Design the cover that closes the front of a wheelchair's battery bay against shoes, fingers and dust, two a year; it comes off for every battery change. The chassis front is a flat frame 250 mm wide and 269 mm high, and from its centre there are M5 threads at (±96, 120) and (±96, -114); a battery connector 74 mm wide and 20 mm high, centred 115 mm up, stands out 34 mm, and a steel foot 212 mm wide lies along the lower edge, 6 mm high and 26 mm out. The sealed batteries may give off a little gas while charging, and the suspension leaves 127 mm either side of the centre at the frame, 140 mm from 15 mm out, and 90 mm ahead.

Two covers a year don't pay for a mould, so this one is laser-sintered in PA12, which takes a kick without cracking. The wall is about 3 mm.

It starts at 246 x 267 mm, just inside the chassis outline, and is 62 mm deep. The sides stay steep for the first 42 mm, which gives the connector its room near the top edge, and then draw in to 192 x 206 mm with large corners, so that shoes slide off.

Four columns of 17 mm carry the screws. Each is counterbored at 12 mm down to the last 5 mm, so short M5 x 10 screws reach the chassis and clamp solid plastic instead of bending the front wall.

Five slots of 120 x 5 mm, about 3,000 mm2 in all, are too narrow for a finger. But they lie 10 to 80 mm below the centre, and hydrogen rises: with these alone, it would collect in the 140 mm of cover above them, round the battery connector. So the top wall has three slots of 40 x 5 mm on each side of the connector, 42 to 82 mm from the centre and 12, 24 and 36 mm out, about 1,200 mm2 in all; the low slots let air in. A notch 214 mm wide and 27 mm deep in the lower edge clears the steel foot by 1 mm.

The model, in build123d:

```python
"""Front shroud."""

from math import radians, sin, tan
from build123d import *

SIDES = (-1, 1)
CLEAR = {3: 3.4, 4: 4.5, 5: 5.5, 6: 6.6, 8: 9}


def grid(x, y):
    return [(-x, -y), (x, -y), (x, y), (-x, y)]


CHASSIS_LOW = 76
CHASSIS_TOP = 345
TRAY_T = 3
GATE_HALF = 106
GATE_FOOT = 26
SHROUD_Z, SHROUD_WALL, SHROUD_SCREWS = (CHASSIS_LOW + CHASSIS_TOP) / 2, 3, [(x, y + 3) for x, y in grid(96, 117)]
SHROUD_ROWS = ((0, 246, 267, 14), (22, 245, 264, 20), (42, 238, 255, 28), (55, 222, 238, 32), (62, 192, 206, 32))  # depth, width, height, corner
BREAKER_AT = (-52, 58)
UP, DOWN = (Align.CENTER, Align.CENTER, Align.MIN), (Align.CENTER, Align.CENTER, Align.MAX)
X, Y, Z = Vector(1, 0, 0), Vector(0, 1, 0), Vector(0, 0, 1)


def at(point, z_dir=Z, x_dir=None):
    """A place whose z points along z_dir."""
    return Location(Plane(Vector(point), x_dir=x_dir, z_dir=z_dir))


def outline(points):
    """A face through (x, y) or (x, y, corner radius)."""
    corners, turns = [Vector(*p[:2]) for p in points], []
    for k, here in enumerate(corners):
        radius = points[k][2] if len(points[k]) > 2 else 0
        back, on = (corners[k - 1] - here).normalized(), (corners[(k + 1) % len(corners)] - here).normalized()
        half = radians(back.get_angle(on)) / 2
        reach = radius / tan(half)
        turns.append((here + back * reach, here + (back + on).normalized() * (radius / sin(half) - radius), here + on * reach) if radius else (here,))
    edges = [Edge.make_three_point_arc(*t) for t in turns if len(t) == 3]
    edges += [Edge.make_line(turns[k - 1][-1], t[0]) for k, t in enumerate(turns) if (turns[k - 1][-1] - t[0]).length > 1e-6]
    face = Face(Wire(edges))
    return face if face.normal_at().Z > 0 else -face


def sink(diameter, depth):
    """A flat-bottomed hole down from each current place."""
    Cylinder(diameter / 2, depth, align=DOWN, mode=Mode.SUBTRACT)


def shroud_body(inset):
    return Solid.make_loft([(Pos(0, 0, z - inset * z / SHROUD_ROWS[-1][0]) * outline([(*p, r - inset) for p in grid(w / 2 - inset, h / 2 - inset)])).outer_wire() for z, w, h, r in SHROUD_ROWS])


NOTCH = (44, 24)
NOTCHES = [*(at((s * (SHROUD_ROWS[0][1] / 2 - 2), -25, 0), X * s, Y * s) for s in SIDES), at((40, SHROUD_ROWS[0][2] / 2 - 2, 0), Y, -X)]  # in the middle of the wall
rear = False

depth = SHROUD_ROWS[-1][0]
with BuildPart() as shroud:
    add(shroud_body(0))
    with BuildPart(mode=Mode.SUBTRACT):
        add(shroud_body(SHROUD_WALL))
        with Locations(SHROUD_SCREWS):
            Cylinder(8.5, depth, align=UP, mode=Mode.SUBTRACT)
    with Locations([(*p, depth) for p in SHROUD_SCREWS]):
        CounterBoreHole(CLEAR[5] / 2, 6, depth - 5)
    with BuildSketch(Plane.XY.offset(depth)):
        with Locations((0, -45)), GridLocations(0, 16, 1, 5):
            SlotOverall(120, 5)
    extrude(amount=-2 * SHROUD_WALL, mode=Mode.SUBTRACT)
    if rear:  # a like cover on the chassis's rear has cable notches and a hole for a button instead
        with Locations(NOTCHES):
            Box(NOTCH[0], 2 * NOTCH[1], 12, mode=Mode.SUBTRACT)
        with Locations((-BREAKER_AT[0], BREAKER_AT[1], depth)):
            sink(22, 2 * SHROUD_WALL)
    else:  # a notch for the steel foot, and outlets for hydrogen in the top wall, beside the connector
        with Locations((0, CHASSIS_LOW - SHROUD_Z)):
            Box(2 * GATE_HALF + 2, 4 * TRAY_T + 2, GATE_FOOT + 1, align=UP, mode=Mode.SUBTRACT)
        with BuildSketch(Plane((0, CHASSIS_TOP - SHROUD_Z, 24), x_dir=X, z_dir=Y)):
            with GridLocations(124, 12, 2, 3):
                SlotOverall(40, 5)
        extrude(amount=-4 * SHROUD_WALL, mode=Mode.SUBTRACT)

result = shroud.part
```
